- Left side of the hanging yoke in which a ball launcher's pitching head tilts. It also carries the tilting drive and the ball chute.
- Datum: the tilt axis. Points are (forward, up) in mm; the arm's outer face is 62 from the machine's mid-plane.
- Pivot: a flanged bush, 18 across and 5 deep, at (0, 0).
- The yoke's bridge, 48 wide, lies on top at 210.
- Drive block on the outside: M5 at (-47, 85) and (-47, 102). It pulls with up to 530 N, 22.5 outboard of the face.
- Limit switches: M3 at (-96, 91), (-118, 81), (-96, 3) and (-118, 14). End stop: M6 at (-83, 11.5).
- Chute: M4 screws at (-250, 6), (-250, -22) and (-274, -8).
- With the head at 35°, a key must reach a wheel screw at (-130, 47).
- A motor swings below; stay above -60.
- The drive's link pulls the head by a stud, 12 across, that passes through the arm's plane. It swings about the pivot at radius 50, from (-50, -1) to (-29, -41).
- The head's weight gives 9 N m about the pivot, three times that in a kerb drop. 800 a year.

Everything here sits on one plane, so the arm is a flat plate, laser-cut from 8 mm 5052. The outline joins the points: a 48 mm head under the bridge, a broad middle behind the drive, and a 48 mm deep tail back to the chute. Between the tail and the pivot, from -69 to -24, it is notched up to 12 for the head's stud. The stud's top reaches 5, which leaves 7 mm; the notch must stay open.

Strength does not set the thickness. In a kerb drop 27 N m at the 48 mm head gives 27,000 / 3,072 = 9 MPa. The drive's pull, 26.5 mm from the plate's middle, bends the narrow strip under the bridge with 14,000 / 512 = 27 MPa. The 8 mm are there for the bush's full 5 mm seat and for threads: an M5 gets 1.6 diameters without a nut behind it.

A 26 mm window at (-130, 47) lets the key through to the wheel screw. The tail's lower edge is at -32, well clear of the motor.

The arm is welded to the bridge. The bush seat is reamed after that, in line with the opposite arm's, because welding would pull a finished bore out of true.

The model, in build123d:

```python
"""Left arm."""

from math import cos, radians, sin, sqrt
from build123d import *

CLEAR = {3: 3.4, 4: 4.5, 5: 5.5, 6: 6.6}  # clearance holes by thread
YOKE_T, YOKE_X, YOKE_Y, YOKE_TOP = 8, 62, 24, 210  # the arms end at YOKE_TOP, under the bridge
SWITCH_HOLES, SWITCH_T, PLUNGER_X, PLUNGER_TIP = [(-11.1, -5.15), (11.1, 5.15)], 10.3, -8, 10.6  # V3 microswitch
SWITCH_PRESS = 1.7
STOP_D = 12
NUT_STOP_Y = -83
ELEVATION_STOPS = (-1.9, 52)
GAP_Y = -80
GAP = 46
TREAD_R = 90
PITCH_Z = TREAD_R + GAP / 2
CHUTE_SCREW_AT = [(-250, 6), (-250, -22), (-274, -8)]
BUSH_D = 18
WHEEL_KEY_HOLE, WHEEL_KEY_ELEVATION = 26, 35  # at this elevation a key reaches the upper wheel's screw through the left arm
STUD_R = 50
STUD_ANGLE = 183
ROD_L = 68
SCREW_Y = -69
NUT_PIN_Y = -47
BLOCK_SCREW_Z = (85, 102)
NUT_Z = (-7, 10)
NUT_FINGER_Y = -99
X = Vector(1, 0, 0)
Y = Vector(0, 1, 0)


def seat(at, way, across=None):
    """A place whose z axis points along way."""
    return Location(Plane(Vector(at), x_dir=across, z_dir=way))


def polar(radius, angle):
    return radius * cos(radians(angle)), radius * sin(radians(angle))


def nut_height(elevation):
    """Height of the lead nut's pin above the elevation axis."""
    y, z = polar(STUD_R, STUD_ANGLE + elevation)
    return z + sqrt(ROD_L**2 - (y - NUT_PIN_Y) ** 2)


NUT_HEIGHTS = [nut_height(e) for e in ELEVATION_STOPS]
NUT_STOP = seat((-YOKE_X, NUT_STOP_Y, NUT_HEIGHTS[1] + NUT_Z[0] - STOP_D / 2), -X)  # on the yoke; at the other end the nut meets the screw block
LIFT_SWITCHES = [seat((-YOKE_X - SWITCH_T / 2, NUT_FINGER_Y + PLUNGER_X, z + s * (PLUNGER_TIP - SWITCH_PRESS)), s * X, -Y)
                 for s, z in ((1, NUT_HEIGHTS[0] + NUT_Z[1]), (-1, NUT_HEIGHTS[1] + NUT_Z[0]))]  # on the yoke
LIFT_SWITCH_SCREWS = [seat((p * Pos(*h)).position - X * SWITCH_T / 2, -X) for p in LIFT_SWITCHES for h in SWITCH_HOLES]


def holes(d, places, reach=4):
    """Holes of diameter d through the given places, reach to either side of them."""
    with Locations(*places):
        Cylinder(d / 2, 2 * reach, mode=Mode.SUBTRACT)


def sketch(plane, corners, radius=0, first=0):
    """An outline on a plane, from points in space; the corners from the one numbered first on are rounded."""
    flat = [plane.to_local_coords(Vector(c)) for c in corners]
    face = Face(Wire.make_polygon([(p.X, p.Y, 0) for p in flat]))
    if radius:
        face = face.fillet_2d(radius, [v for v in face.vertices() if any((Vector(v) - p).length < 1e-3 for p in flat[first:])])
    return plane * face


def wall(corners, inward, t, radius=0, first=0):
    """Sheet metal: the first wall. Its corners lie on one face of the sheet, and the metal lies inward of them."""
    corners = [Vector(c) for c in corners]
    face = sketch(Plane(corners[0], z_dir=inward), corners, radius, first)
    extrude(face, t, dir=inward)
    return face, Vector(inward), t


def yoke_arm(x, outline):
    """The yoke's pieces are drawn about the crossing of both aiming axes."""
    wall([(x, *p) for p in [(YOKE_Y, YOKE_TOP), (-YOKE_Y, YOKE_TOP), *outline, (-YOKE_Y, -YOKE_Y), (YOKE_Y, -YOKE_Y)]], X, YOKE_T, 6, 2)
    holes(BUSH_D, [seat((0, 0, 0), X)], YOKE_X)


tail = [(-152, 70), (-170, 16), (-284, 16), (-284, -32), (-92, -32), (SCREW_Y, -10), (SCREW_Y, 12), (-YOKE_Y, 12)]
with BuildPart() as arm:  # it carries the elevation drive, and the chute on its tail
    yoke_arm(-YOKE_X, [(-YOKE_Y, 186), (SCREW_Y, 114), (-128, 102), *tail])
    holes(5, [seat((-YOKE_X, NUT_PIN_Y, z), X) for z in BLOCK_SCREW_Z], YOKE_T)
    holes(3, LIFT_SWITCH_SCREWS, SWITCH_T + YOKE_T)
    holes(6, [NUT_STOP], YOKE_T)
    holes(CLEAR[4], [seat((-YOKE_X, *at), X) for at in CHUTE_SCREW_AT], YOKE_T)
    holes(WHEEL_KEY_HOLE, [Rot(WHEEL_KEY_ELEVATION, 0, 0) * seat((-YOKE_X, GAP_Y, PITCH_Z), X)], YOKE_T)

result = arm.part
```
